Please design the conductor that joins one stator coil to the next of its phase. It carries 37.2 A all day and 85 A in peaks, at about 120 °C, and is soldered to both coils.

With the motor's axis as origin, the two coil tails are round copper wires of 3.7 mm, standing parallel to the axis at (−14, 85) and (−86.8, 10.5). Tails of other coils stand between them: take (10.5, 86.8) and (−14, 85), turned by every multiple of 30°. These may carry another phase, so keep at least 3 mm of air to them. The conductor lies on a flat insulating floor, in a channel 3 mm high between radii 71 and 92.5. Nine go into each motor, 18,000 a year.

A straight bar would run outside the channel, so the link is an arc at radius 76. It is 7.7 mm wide, and its outer edge at 79.85 stays 4.4 mm from the other tails, whose inner edges lie at radius 84.3.

It is copper, 1.9 mm thick, which leaves 1.1 mm of height for solder. The section of 7.7 × 1.9 = 14.6 mm² carries 37.2 A at 2.5 A/mm², less than the wire's own 3.5, so the link does not heat the joint.

At each end an eye 9.7 mm wide reaches outward to its tail. The hole is 3.9 mm, 0.1 mm round the wire: enough to thread and narrow enough for solder to fill. The two sides of the eye keep (9.7 − 3.9) × 1.9 = 11 mm², still more than the wire's 10.75.

A flat outline with no bends is one stroke of a blanking die, which 18,000 a year pays for.

CAD program (CadQuery, mm):

```python
"""Coil link. From the end of a coil to the start of the next of its phase, three teeth on."""

import math
import cadquery as cq

LINK_T, LINK_R, LINK_EYE, LINK_HOLE = 1.9, 76, 9.7, 3.9
START_TAIL, END_TAIL = (10.5, 86.8), (-14, 85)  # where a coil's tails pass the insulating floor


def turn(point, degrees):
    """A point of the plane, turned about the origin."""
    c, s = math.cos(math.radians(degrees)), math.sin(math.radians(degrees))
    return (point[0] * c - point[1] * s, point[0] * s + point[1] * c)


tails = [END_TAIL, turn(START_TAIL, 90)]

angles = [math.degrees(math.atan2(y, x)) for x, y in tails]
first, last = angles
middle = (first + last) / 2
half = (LINK_EYE - 2) / 2

# the arc, with round ends
bar = (
    cq.Workplane("XY")
    .moveTo(*turn((LINK_R + half, 0), first))
    .threePointArc(turn((LINK_R + half, 0), middle), turn((LINK_R + half, 0), last))
    .threePointArc(turn((LINK_R, half), last), turn((LINK_R - half, 0), last))
    .threePointArc(turn((LINK_R - half, 0), middle), turn((LINK_R - half, 0), first))
    .threePointArc(turn((LINK_R, -half), first), turn((LINK_R + half, 0), first))
    .close()
    .extrude(LINK_T)
)

# the eyes, out to the tails
for tail, angle in zip(tails, angles):
    reach = math.hypot(*tail)
    eye = (
        cq.Workplane("XY")
        .moveTo(*turn(((reach + LINK_R + 1.5) / 2, 0), angle))
        .slot2D(reach - LINK_R - 1.5 + LINK_EYE, LINK_EYE, angle)
        .extrude(LINK_T)
    )
    bar = bar.union(eye)

holes = cq.Workplane("XY").pushPoints(tails).circle(LINK_HOLE / 2).extrude(LINK_T)

result = bar.cut(holes)
```
